Staff set the slice thickness on a meat slicer with this knob, often with wet hands. It drives a 12 mm shaft that may reach 45 mm into it; one full turn would be 16 mm of slice, and stops limit it to 338°. A wave washer of 21 mm outside diameter presses on its back with 100 N, and the base's front wall lies about 1 mm behind it at the nearest. An index pin with a 3.7 mm head stands in that wall, 41.6 mm above the shaft, to read the setting against. Closing the slicer against food takes about 1 N m. The part is wiped down daily, and 1,500 a year are wanted.

Reading and gripping want different diameters. A 67 mm skirt brings the scale to about 6 mm from the index pin's head, and a narrower grip of about 48 mm stands out in front, 57 mm from the back. At 1 N m the fingers push with about 42 N at its rim, helped by eight deep flutes.

The skirt's cone carries 32 marks, long and short in turn. Each step is 16 / 32 = 0.5 mm of slice. Marks alone wouldn't tell zero from any other setting, so the 16 long ones bear the figures 0 to 15, 4 mm high, with 0 under the index pin when the slicer is shut. The knob opens the slicer anticlockwise, so the figures run clockwise. Marks and figures are sunk 0.4 mm into the cone. Ends square to the cone would overhang their floors by 0.3 mm, and lock the part in a mould that opens along the shaft, so all these edges rise parallel to the shaft.

It is bakelite, moulded over the shaft, which leaves no screw or gap on the outside. A ring-shaped core from behind, 45 mm deep, hollows the grip so that it cures more evenly. It leaves a 21 mm boss round the shaft, which also gives the washer its seat. 1 N m over 45 mm of length shears the joint with only 0.1 MPa, but bakelite doesn't bond reliably to smooth metal, and the washer pulls the knob outward with 100 N all the time. On a plain shaft, with only the moulding's shrinkage to hold it, the knob could work loose, and then no longer close the slicer. So the shaft's designer is asked for a diamond knurl of 1 mm pitch, about 12.5 mm over its crests and 35 mm long, that starts 5 mm inside the boss. It holds against both turning and pull. The model shows it as a wider band in the shaft's hole. The shaft also has a flat, where the cam behind the wall is fixed. It must go into the mould with that flat opposite the 0, or the scale reads wrong.

The model, in FreeCAD:

```python
"""Dial."""

import FreeCAD as App
import Part
from FreeCAD import Vector

DIAL_D = 67
DIAL_L = 57
DIAL_GRIP = 45
TICKS = 32
SHAFT_D = 11.95
SHAFT_EDGE = 0.5
KNURL_D, KNURL = 12.5, (5, 40)  # the shaft's diamond knurl: over its crests, and from where to where
SUNK = 0.6  # depth of marks and figures along the shaft; square to the cone it is 0.4

# each figure's strokes join points of a 3 x 3 grid: 0 1 2 at its foot, 6 7 8 at its head
FIGURES = [
    "02 28 68 06", "17", "68 58 35 03 02", "68 28 02 35", "36 35 28",
    "68 36 35 25 02", "68 06 02 25 35", "68 28", "68 06 28 02 35", "68 36 28 35 02",
]

ORIGIN, AXIS = Vector(0, 0, 0), Vector(0, 0, 1)


def turned(outside, bore=None):
    bore = bore or [(0, outside[0][1]), (0, outside[-1][1])]
    points = [Vector(d / 2, 0, z) for d, z in outside + bore[::-1]]
    profile = Part.Face(Part.makePolygon(points + points[:1]))
    # the seam lies midway between two ticks, so that it splits no mark
    return profile.revolve(ORIGIN, AXIS, 360).rotated(ORIGIN, AXIS, 180 / TICKS)


def figure(number):
    """A number's strokes, as prisms along the shaft: 2.65 high in that view, and 4 on the cone."""
    digits, strokes = str(number), []
    for place, digit in enumerate(digits):
        left = ((len(digits) - 1) / 2 - place) * 2.9 + 0.8
        for start, end in FIGURES[int(digit)].split():
            (up, across), (top, right) = divmod(int(start), 3), divmod(int(end), 3)
            height, width = (top - up) * 1.125 + 0.4, (right - across) * 0.8 + 0.6
            x, y = 26.55 + (up + top) / 2 * 1.125, left - (across + right) / 2 * 0.8
            strokes.append(Part.makeBox(height, width, 40, Vector(x - height / 2, y - width / 2, -20)))
    return strokes


def dial_form():
    skirt = [(DIAL_D, 0), (DIAL_D - 0.3, 3), (49, 13)]
    dial = turned([*skirt, (46.5, DIAL_L - 1.5), (43.5, DIAL_L), (5, DIAL_L), (2, DIAL_L + 0.6)])

    # round-ended finger grooves
    groove = Part.makeCylinder(9, 50).fuse(Part.makeSphere(9, ORIGIN, AXIS, -90, 0, 360))
    groove = groove.rotated(ORIGIN, Vector(0, 1, 0), -1.6).translated(Vector(30, 0, 22))
    for k in range(8):
        dial = dial.cut(groove.rotated(ORIGIN, AXIS, k * 360 / 8))

    # long and short ticks by turns, with figures at the long ones, clockwise from 0
    # the 0 lies at 180 degrees, opposite the shaft's flat: under the index pin when the slicer is shut
    # all edges run along the shaft, as the mould opens; the room ends at the floors of ticks and figures
    (rim, low), (neck, high) = skirt[1:]
    room = turned(
        [(2 * rim - neck, 2 * low - high - SUNK), (2 * rim - neck, high)],
        [(neck, high - SUNK), (neck, high)],
    )
    for k in range(TICKS):
        long = 2.3 if k % 2 else 3.65  # seen along the shaft; 3.5 and 5.5 on the cone
        mark = Part.makeBox(2 * long, 0.9, 40, Vector(rim / 2 - long, -0.45, -20))
        if k % 2 == 0:
            mark = mark.multiFuse(figure(k // 2)).removeSplitter()
        dial = dial.cut(mark.rotated(ORIGIN, AXIS, 180 - k * 360 / TICKS).common(room))

    return dial.cut(turned([(35, 0), (33, DIAL_GRIP)], [(21, 0), (23, DIAL_GRIP)]))  # cored from behind


# blind hole for the shaft, with the shaft's knurl as a plain band, and its chamfer at the end
shaft_hole = turned(
    [
        (SHAFT_D, 0), (SHAFT_D, KNURL[0]), (KNURL_D, KNURL[0]), (KNURL_D, KNURL[1]), (SHAFT_D, KNURL[1]),
        (SHAFT_D, DIAL_GRIP - SHAFT_EDGE), (SHAFT_D - 2 * SHAFT_EDGE, DIAL_GRIP),
    ]
)

result = dial_form().cut(shaft_hole)
Part.show(result)
```
